A folding window is held open by a magnet, which catches the window's steel handle. The magnet needs a housing on the pane.

- The magnet is a neodymium ring, 20 mm outside, 10 mm inside and 5 mm thick. It will be glued in.
- The pane is 8 mm acrylic with one 4.5 mm hole. An M4 screw with a 7.6 mm round head, 2.2 mm high, comes from the front, with a nut behind.
- The handle's bar is flat steel, 10 mm wide. It lands across the middle of the housing, so the screw's head must lie below the surface.
- For a pull of about 19 N the bar must come within 1.1 mm of the magnet.
- The housing may stand up to 8 mm off the pane.
- Solvent vapour and the bar's knocks must be kept off the magnet's plating.

The housing must not draw the magnet's field away from the bar, which rules out ordinary steel. Aluminium 6061-T6 is non-magnetic and takes repeated knocks in a thin wall. The part is round, so it is turned from bar; the groove is then milled from behind and the cap anodised.

It is 22 mm across and 6 mm high. The groove is 5.1 mm deep, which leaves a 0.9 mm face between magnet and bar, inside the 1.1 mm allowed. It is 0.1 mm a side larger than the ring, for glue. The outer wall and the wall round the screw's recess are also 0.9 mm.

The screw sits in an 8 mm counterbore on a 2.5 mm thick seat. Its head ends 4.7 mm above the pane, so the bar lands on the cap and never on the screw. A 0.8 mm radius takes the sharp edge off the rim.

The model, in build123d:

```python
"""Catch cap. Holds the ring magnet in a groove from behind, and keeps the handle and the vapours off it."""

from build123d import *

LOW = (Align.CENTER, Align.CENTER, Align.MIN)
M4_HOLE = 4.5
CATCH_D, CATCH_H, CATCH_R, CATCH_BORE, CATCH_SEAT = 22, 6, 0.8, 8, 2.5  # the cap on the pane
MAGNET_D, MAGNET_BORE, MAGNET_T, MAGNET_PLAY = 20, 10, 5, 0.1  # 0.9 under the cap's face, it draws the handle's bar with about 19 N

with BuildPart() as cap:
    Cylinder(CATCH_D / 2, CATCH_H, align=LOW)
    fillet(cap.edges().sort_by(Axis.Z)[-1], CATCH_R)
    with Locations((0, 0, CATCH_H)):
        CounterBoreHole(M4_HOLE / 2, CATCH_BORE / 2, CATCH_H - CATCH_SEAT)
    with BuildSketch():
        Circle(MAGNET_D / 2 + MAGNET_PLAY)
        Circle(MAGNET_BORE / 2 - MAGNET_PLAY, mode=Mode.SUBTRACT)
    extrude(amount=MAGNET_T + MAGNET_PLAY, mode=Mode.SUBTRACT)

result = cap.part
```
